An electric leg stands on a universal joint. This part links the joint's cross to the leg's foot plate. Heights are from the joint's centre, along the leg.

- A 20 mm pin runs in two bought flanged bushes: 23 outside, 11.5 long, flange 30 × 1.5. The cross between their flanges is 36.9 wide and sweeps a radius of 27.
- On the joint's other axis, fixed ears of 15 mm radius stand from 25 to 38 mm each side. The leg tilts 29° toward them.
- The foot plate, 80 mm square, has its underside at 95; a locating recess up to 3 mm deep is possible. Nuts 11.6 across sit below its corners, 31.8 mm off both middle planes.
- The motor's encoder cap, 38 in diameter, reaches down through the plate to 83.
- Thrust 8 kN, 11.9 kN at most; twist 19 N m.
- Dusty halls. 240 a year.

The part is a fork below and a hollow post above. I mill it in one piece from C45 bar, as a weld between the two would sit in the thrust path.

The ears are 10 mm thick and 32 wide, with 23 mm bush seats. Their inner faces are 40 apart, which leaves the cross 0.1 mm between the flanges. In a pull of 11.9 kN each ear carries 5.95 kN over (32 − 23) × 10 mm, less the bush seat's chamfer: 88 mm², or 68 MPa.

The fork's floor lies at 34 mm, clear of the cross's 27. The shank is 50 mm wide, so at 29° its shoulder still passes the fixed ears by nearly 3 mm. The other way it is 60 mm, which backs both ears fully and still clears the corner nuts.

A 40 mm bore takes the encoder cap with 1 mm all round. It runs on down to 44 mm, which saves weight. Four M6 threads in the shank's corners hold the plate, and the shank's end stands 3 mm into its recess.

CAD program (CadQuery, mm):

```python
"""Foot yoke."""

import math
import cadquery as cq

BUSH_OUTSIDE, BUSH_WALL = 23, 1.5  # ISO 3547, flanged
FORK_R, FORK_INNER, FORK_OUTER, FORK_THROAT = 16, 20, 30, 34
EAR_ROOT_R = 4
LEAD_IN = 0.5
FOOT_Z = 95
SHANK, SHANK_BORE, SHANK_FLOOR = (50, 2 * FORK_OUTER, 5), 40, 44  # the foot yoke's shank is hollow, and takes the encoder's cap
SHANK_SEAT_DEPTH = 3
SHANK_SCREWS = (36, 46)
SHANK_THREAD = 14
PITCH = {3: 0.5, 4: 0.7, 5: 0.8, 6: 1, 8: 1.25, 12: 1.75}


def drilled(d, thread, depth):
    """The section of a blind tapped hole below z = 0: thread at its major diameter, then the core hole and its point."""
    core = d - PITCH[d]
    return [(0, -depth - 0.18 * core), (core, -depth), (core, -thread), (d, -thread), (d, 0), (0, 0)]


def tapped_hole(d, thread, depth):
    section = [(a / 2, z) for a, z in drilled(d, thread, depth)]
    return cq.Workplane("XZ").polyline(section).close().revolve(360, (0, 0, 0), (0, 1, 0))


def ears(r, inner, outer, throat):
    """Two ears about the Y axis, on a base that begins at z = throat; the bushes go in from between them."""
    root = r + EAR_ROOT_R
    bend = EAR_ROOT_R * math.sqrt(0.5)
    middle = (root - bend, throat - EAR_ROOT_R + bend)
    seat = [(BUSH_OUTSIDE / 2 + BUSH_WALL, inner), (BUSH_OUTSIDE / 2, inner + BUSH_WALL), (BUSH_OUTSIDE / 2, outer)]
    gap = (
        cq.Workplane("XY")
        .box(4 * r, 2 * inner, throat + 2 * r, centered=(True, True, False))
        .translate((0, 0, -2 * r))
        .edges("|X and >Z")
        .fillet(EAR_ROOT_R)
    )
    seats = (
        cq.Workplane("XY")
        .polyline([(0, -outer), *[(x, -y) for x, y in reversed(seat)], *seat, (0, outer)])
        .close()
        .revolve(360, (0, 0, 0), (0, 1, 0))
    )
    return (
        cq.Workplane("XZ")
        .moveTo(-r, 0)
        .threePointArc((0, -r), (r, 0))
        .lineTo(r, throat - EAR_ROOT_R)
        .threePointArc(middle, (root, throat))
        .lineTo(root, throat + 1)
        .lineTo(-root, throat + 1)
        .lineTo(-root, throat)
        .threePointArc((-middle[0], middle[1]), (-r, throat - EAR_ROOT_R))
        .close()
        .extrude(outer, both=True)
        .cut(gap)
        .cut(seats)
    )


SHANK_TOP = FOOT_Z + SHANK_SEAT_DEPTH

screw_hole = tapped_hole(6, SHANK_THREAD, SHANK_THREAD + 3).val()
screw_holes = (
    cq.Workplane("XY", origin=(0, 0, SHANK_TOP))
    .rarray(*SHANK_SCREWS, 2, 2)
    .eachpoint(lambda loc: screw_hole.moved(loc), True)
)

yoke = (
    cq.Workplane("XY", origin=(0, 0, FORK_THROAT))
    .rect(SHANK[0], SHANK[1])
    .extrude(SHANK_TOP - FORK_THROAT)
    .edges("|Z")
    .fillet(SHANK[2])
    .union(ears(FORK_R, FORK_INNER, FORK_OUTER, FORK_THROAT))
    .faces(">Z")
    .workplane(origin=(0, 0, SHANK_TOP))
    .cskHole(SHANK_BORE, SHANK_BORE + 2 * LEAD_IN, 90, depth=SHANK_TOP - SHANK_FLOOR)
    .cut(screw_holes)
)

result = yoke
```
